A linear feeder moves small parts along by shaking a channel against a counter-mass at 100 Hz. Both together weigh 2.62 kg and stand on two soft leaf springs, one at each end, which keep the shaking out of the machine's table. 120 leaves a year are needed.

- The leaves lean 23° from upright. Each joins a fixed foot to the counter-mass.
- On each of the two, a clamp 44 mm wide and 10 mm high holds the leaf with two M4 screws, 26 mm apart. The screw rows are 32 mm apart up the slant.
- The whole must swing on its two leaves at 25 Hz or less, across the leaf, and still carry its weight.
- Swing of the counter-mass: ±0.27 mm, for two shifts a day.
- Above the upper clamp another leaf bends close behind, so this one must end with the clamp.

Softness decides this part. Between the clamps 32 − 10 = 22 mm of leaf is free to bend. At 44 mm wide and 0.3 mm thick, each leaf has 12 × 206,000 × 0.099 / 22³ = 23 N/mm. Two of them under 2.62 kg swing at √(46,000 / 2.62) / 2π = 21 Hz, well below the 100 Hz drive. A 0.4 mm leaf would be 2.4 times as stiff and give 32 Hz, too much.

The swing bends it with 3 × 206,000 × 0.3 × 0.27 / 22² = 103 MPa. The weight, leaning on the slant, adds about 84 MPa of steady stress. Hardened spring steel takes this for endless cycles if its edges are sound, so the leaf is laser-cut from hardened strip and tumbled until the edges are round.

It is 42 mm long and ends flush with both clamps. The four holes are 4.5 mm, for M4 screws; they lie under the clamps, away from the part that bends.

The model, in CadQuery:

```python
"""Isolator leaf."""

import cadquery as cq

CLEARANCE = {2.5: 2.9, 3: 3.4, 4: 4.5, 5: 5.5, 6: 6.6, 8: 9}

FEEDER_ROWS = (8, 40, 76)
LEAF_CLAMP = cq.Vector(44, 10, 2.5)
LEAF_CLAMP_HOLES = 2 * 13
ISOLATOR_LEAF = cq.Vector(LEAF_CLAMP.x, FEEDER_ROWS[1] - FEEDER_ROWS[0] + LEAF_CLAMP.y, 0.3)

size = ISOLATOR_LEAF

result = (
    cq.Workplane("XY")
    .rect(size.x, size.y)
    .rarray(LEAF_CLAMP_HOLES, size.y - LEAF_CLAMP.y, 2, 2)
    .circle(CLEARANCE[4] / 2)
    .extrude(size.z)
)
```
